- This piece houses the headlight at the front of a small indoor quadcopter and holds its lens.
- Datum: the lamp's axis where it leaves the pod's front face; z forward, y up.
- Lamp: 5 mm, with a 5.8 mm flange, from z = 0.3 to 8.9. Its legs come from behind.
- Lens: 9.6 mm across, with a straight rim 2 mm high. Its seat must lie at z = 6.5.
- Above, the pod's cover drops a loop over the piece: a window 3.8 mm wide, z = -0.15 to 1.45, between y = 7.0 and 8.1.
- Below, a tray 1.2 mm thick has its top at y = -10.0, with a slot 5 mm wide from z = -0.2 to 1.4.
- To each side, a bar of the frame runs forward past the piece, from y = -0.6 to 0.6. The two bars are 17.8 mm apart.
- The propeller guards reach further forward, so walls do not touch it.
- The buyer fits it before the cover, without tools. 50,000 a year.

Loop and slot can hold the piece between them, so it needs no screw. A foot stands on the tray with a tab 3.4 x 1.2 mm through the slot, and a lug of the same section rises into the cover's loop.

I mould it in ABS with 1 mm walls, open to the rear, so the core draws straight out and the lamp goes in the same way. The body is a bevelled box, 17.2 x 14 mm at the back, which leaves 0.3 mm to the frame's bar on each side. It narrows to a round barrel of 11.6 mm that ends at z = 8.5. The barrel's mouth is bored 9.7 mm, 2 mm deep, which puts the lens's seat at z = 6.5. An 8 mm bore behind it leaves a ledge 0.85 mm wide and clears the lamp by 1.5 mm all round.

The gate sits in the end of the foot's tab, where it is out of sight under the tray. The corner facets have shallow dimples. There the walls thin to about 0.8 mm, and at the barrel's mouth to 0.85 mm.

The model, in build123d:

```python
"""Nose."""

from build123d import *

UP = (Align.CENTER, Align.CENTER, Align.MIN)
SHEET = 1.2
TRAY_Z = 4
WALL, COVER_WALL = 1, 1.1
NOSE_LUG_W = 3.4
NOSE_LUG_T = 1.2
NOSE_Z, NOSE_HALF, NOSE_H, NOSE_BEVEL, NOSE_BAND = 15.2, 8.6, 14, 1.6, 2.4
NOSE_FACE, NOSE_FACE_HALF, NOSE_FLAT, BARREL_D, BARREL_END = 6.2, 6.1, 2.8, 11.6, 8.5  # lengths from the cover's front
NOSE_DIMPLE, NOSE_DIMPLE_RIM = 0.3, 0.4  # sunk in each corner facet
LENS_D = 9.6
LENS_SEAT = 2


def both_sides(half):
    """A closed outline from its +x half."""
    return [*half, *[(-x, y) for x, y in reversed(half)]]


def octagon(half_w, half_h, bevel_w, bevel_h):
    return both_sides([(half_w - bevel_w, -half_h), (half_w, bevel_h - half_h), (half_w, half_h - bevel_h), (half_w - bevel_w, half_h)])


def nose_body(wall):
    """Along +z from the cover's front, y up; with a wall, the room inside."""
    cut, bevel = NOSE_FACE_HALF - NOSE_FLAT - 0.3 * wall, NOSE_BEVEL - 0.3 * wall
    rows = [(0, octagon(NOSE_HALF - wall, NOSE_H / 2 - wall, bevel, bevel)),
            (NOSE_BAND - 0.3 * wall, octagon(NOSE_HALF - wall - 0.05, NOSE_H / 2 - wall - 0.05, bevel, bevel)),
            (NOSE_FACE - 0.7 * wall, octagon(NOSE_FACE_HALF - wall, NOSE_FACE_HALF - wall, cut, cut))]
    with BuildPart() as body:
        ConvexPolyhedron([(x, y, z) for z, outline in rows for x, y in outline])
    return body.part


with BuildPart() as nose:
    add(nose_body(0))
    for facet in [face for face in nose.faces() if min(abs(v) for v in face.normal_at()) > 0.3]:
        rim, floor = [Face(facet.outer_wire().offset_2d(-inset)) for inset in (NOSE_DIMPLE_RIM, NOSE_DIMPLE_RIM + 1.5 * NOSE_DIMPLE)]
        loft([rim, floor.translate(-facet.normal_at() * NOSE_DIMPLE)], ruled=True, mode=Mode.SUBTRACT)
    with Locations((0, 0, NOSE_FACE)):
        Cone(BARREL_D / 2, BARREL_D / 2 - 0.1, BARREL_END - NOSE_FACE, align=UP)
    with BuildSketch():
        with Locations((0, NOSE_H / 2 - 0.5)):  # lug in the cover's loop
            Rectangle(NOSE_LUG_W, COVER_WALL + 0.5, align=(Align.CENTER, Align.MIN))
        with Locations((0, TRAY_Z - NOSE_Z)):  # foot, with its tab in the tray
            Rectangle(NOSE_LUG_W, 2, align=(Align.CENTER, Align.MIN))
        with Locations((0, TRAY_Z + SHEET - NOSE_Z)):
            Rectangle(10, 3.4, align=(Align.CENTER, Align.MIN))
    extrude(amount=NOSE_LUG_T)
    add(nose_body(WALL), mode=Mode.SUBTRACT)
    with Locations((0, 0, BARREL_END)):
        CounterBoreHole(LENS_D / 2 - 0.8, LENS_D / 2 + 0.05, LENS_SEAT, BARREL_END)

result = nose.part
```
